- Closes the cord hole in the front of a toddler's pull toy and holds the tow cord there.
- The hole is drilled into bare plywood: 10 mm across, then a shoulder left by a 118 degree drill point, narrowing to an 8.5 mm pocket that starts 14 mm behind the toy's front face (the datum).
- The cord is 3 mm cotton braid. It runs through on the hole's axis and ends in a stopper knot 8 mm across, which sits in the pocket.
- In use the cord leaves forward and rises at up to 40 degrees; a child also tugs it sideways.
- It must hold 90 N on the cord, and it may not come out, being small enough to swallow.
- Nothing may stand proud of the front face, which gets chewed.
- Quantity: 10,000 a year, fitted by hand.

A turned beech plug does this, glued in with water-resistant PVA and left bare for it. At 9.9 mm across it has 0.1 mm of glue play in the hole. It is 14 mm long, so it lies flush when it meets the shoulder, and its inner rim is bevelled at the drill point's angle to lie flat there.

The 3.5 mm bore passes the cord but not the 8 mm knot, which bears on the inner end. So the cord holds by the knot's shape, and the glue only has to hold the plug: 90 N over about 413 mm² is 0.22 MPa.

The cord bends where it leaves, so the bore is countersunk to 5.5 mm there to take off the sharp edge. A 0.3 mm chamfer breaks the outer rim. Turning, drilling and parting off all happen in one chucking.

The model, in OpenSCAD:

```openscad
// Cord plug. The end that meets the shoulder lies on z = 0; the cord bends over the countersink at the other.

$fn = 96;

LEAD_IN = 0.3;  // chamfer on the outer rim, at the front end
SEAT_D = 10;
PLUG_L = 14;
POCKET_D = 8.5;
PLUG_BORE = 3.5;
PLUG_MOUTH_D = 5.5;
GLUE_PLAY = 0.1;
PLUG_D = SEAT_D - GLUE_PLAY;
POINT_SLOPE = tan(90 - 118 / 2);  // the seat drill's point leaves the shoulder, and the plug is bevelled to lie on it
BEVEL_W = (PLUG_D - POCKET_D) / 2;
eps = 0.01;

module plug() {
    difference() {
        rotate_extrude()
            polygon([
                [0, 0],
                [PLUG_D / 2 - BEVEL_W, 0],
                [PLUG_D / 2, BEVEL_W * POINT_SLOPE],
                [PLUG_D / 2, PLUG_L - LEAD_IN],
                [PLUG_D / 2 - LEAD_IN, PLUG_L],
                [0, PLUG_L],
            ]);

        translate([0, 0, -eps])
            cylinder(h = PLUG_L + 2 * eps, d = PLUG_BORE);

        // 90 degree countersink
        translate([0, 0, PLUG_L - PLUG_MOUTH_D / 2])
            cylinder(h = PLUG_MOUTH_D / 2 + eps, r1 = 0, r2 = PLUG_MOUTH_D / 2 + eps);
    }
}

plug();
```
